- Two of these, face to face, close the magnetic path of a small isolated 66 kHz converter that stores energy in each pulse.
- Winding: 130 turns, peak 0.26 A. The flux density should stay below 0.3 T when warm.
- Datum: the winding's axis and the plane where the halves meet.
- The coil former has a square bore, 4.0 mm narrowing to 3.85 mm. Its flanges are 8.7 mm wide and 8.8 mm apart over the outside, from 4.6 mm below the meeting plane to 4.2 mm above it.
- The case wall stands 8.3 mm from the axis on one side.
- Halves are glued together; no clip.
- Surroundings up to 75 °C.
- 200,000 a year.

At 66 kHz a solid metal core would overheat, so this is manganese-zinc ferrite, pressed flat and sintered. An E shape lets the former slide over the middle leg.

The middle leg is 3.55 mm square and passes the bore's narrow end. The window is 9.2 mm wide and 4.65 mm deep, so a pair gives 9.3 mm for the 8.8 mm former. The outer legs are 1.7 mm each, which together nearly match the middle one. At 12.6 mm overall, the core stays 2.0 mm from the case wall.

Energy is stored in an air gap. The middle leg is ground 0.1 mm short, so a pair has 0.2 mm. That gives 4π × 10⁻⁷ × 130 × 0.26 / 0.0002 = 0.21 T. Without the gap the ferrite would saturate. The outer legs are ground as well, so they meet flat for the glue.

The model, in build123d:

```python
"""Core half. The winding's axis is z; z = 0 is the outside of the back, and the halves meet at z = 6.4."""

from build123d import *

CORE_W, CORE_H, CORE_T, CORE_WINDOW, CORE_GAP = 12.6, 6.4, 3.55, (9.2, 4.65), 0.1

with BuildPart() as core:
    with BuildSketch(Plane.XZ):
        Rectangle(CORE_W, CORE_H, align=(Align.CENTER, Align.MIN))
        with Locations((0, CORE_H)):
            Rectangle(CORE_WINDOW[0], 2 * CORE_WINDOW[1], mode=Mode.SUBTRACT)
        Rectangle(CORE_T, CORE_H - CORE_GAP, align=(Align.CENTER, Align.MIN))
    extrude(amount=CORE_T / 2, both=True)

result = core.part
```
